A battery loader's body has a removable lid and removable side covers. Between them is an open seam; this part backs the seal below it.
- Datum: x outward from the machine's middle, y forward from the rear panel's outer face, z up.
- Seam: 3 mm wide, from x = 403 to 406. The undersides of lid and cover are both at z = 556.
- Seal: self-adhesive foam, 3 mm thick, to be squeezed to 2.
- Steel body wall: outer face at x = 396, reaching up to z = 556. At its rear end it is folded inward along the rear panel, with an outside radius of 14 mm.
- Ends: rear panel's inner face at y = 6, a cross wall's inner face at y = 484. The panel's top edge is at z = 556, but inboard of x = 404 only at 554.
- Someone may lean on it with the covers off: 300 N over 100 mm.
- Rain and hosing. 80 a year, one each side.

The foam needs a flat, continuous ledge at z = 554. A strip of 4 mm S235, 24 mm wide, is laser cut and welded by its edge to the body wall.

The width comes from the seam's place. The strip starts at the wall, so the lid's edge covers 7 mm of it, the seam takes 3 and the side cover rests on the last 14. Water therefore has to pass compressed foam on either side of the gap.

It sticks out 24 mm like a shelf. The 300 N at its outer edge gives 7.2 N m, and on 100 mm of 4 mm plate that is 27 MPa. A folded flange on the wall would save the weld but add a bend to a large sheet.

At 478 mm long it fills the space from rear panel to cross wall.

A straight strip does not seal the rear corner. The wall bends away from it over the last 14 mm, which leaves a three-cornered hole of about 42 mm² against the rear panel, and rain that comes over the panel's lower edge runs down it. So the rear end has a tongue that follows the bend 9 mm inward, to where the gap is under 1 mm. The weld is carried round it and fills the last 1.5 mm² at the tip, dressed flush for the panel. The foam has to cover the tongue too, so its designer is asked for the same outline. The left strip is the right one turned over.

The model, in OpenSCAD:

```openscad
// Seam rail.
//
// x = 0 is the strip's middle, 408 from the machine's; z = 0 is its upper face, at 554. y is from the rear panel's outer face.
// This is the right one; the left one is the same strip turned over.

$fn = 96;

WALL_T = 6;
PAN_Y = [26, 490];
SEAM_RAIL = [24, 4];
BEND_R = 14;  // outside radius of the wall's bend
TONGUE = 9;   // how far the tongue follows it inward

// The point of the wall's bend that lies so far inward of the strip's edge.
function on_bend(inward) =
    [-SEAM_RAIL[0] / 2 - inward, WALL_T + BEND_R - sqrt(pow(BEND_R, 2) - pow(BEND_R - inward, 2))];

// Its tongue closes the corner between the wall's bend and the rear panel.
module seam_rail() {
    inner = -SEAM_RAIL[0] / 2;
    outer = SEAM_RAIL[0] / 2;
    rear = WALL_T;
    front = PAN_Y[1] - WALL_T;
    sweep = acos((BEND_R - TONGUE) / BEND_R);
    steps = ceil($fn * sweep / 360);

    translate([0, 0, -SEAM_RAIL[1]])
        linear_extrude(SEAM_RAIL[1])
            polygon(concat(
                [for (i = [0 : steps]) on_bend(BEND_R * (1 - cos(sweep * i / steps)))],
                [[inner - TONGUE, rear], [outer, rear], [outer, front], [inner, front]]
            ));
}

seam_rail();
```
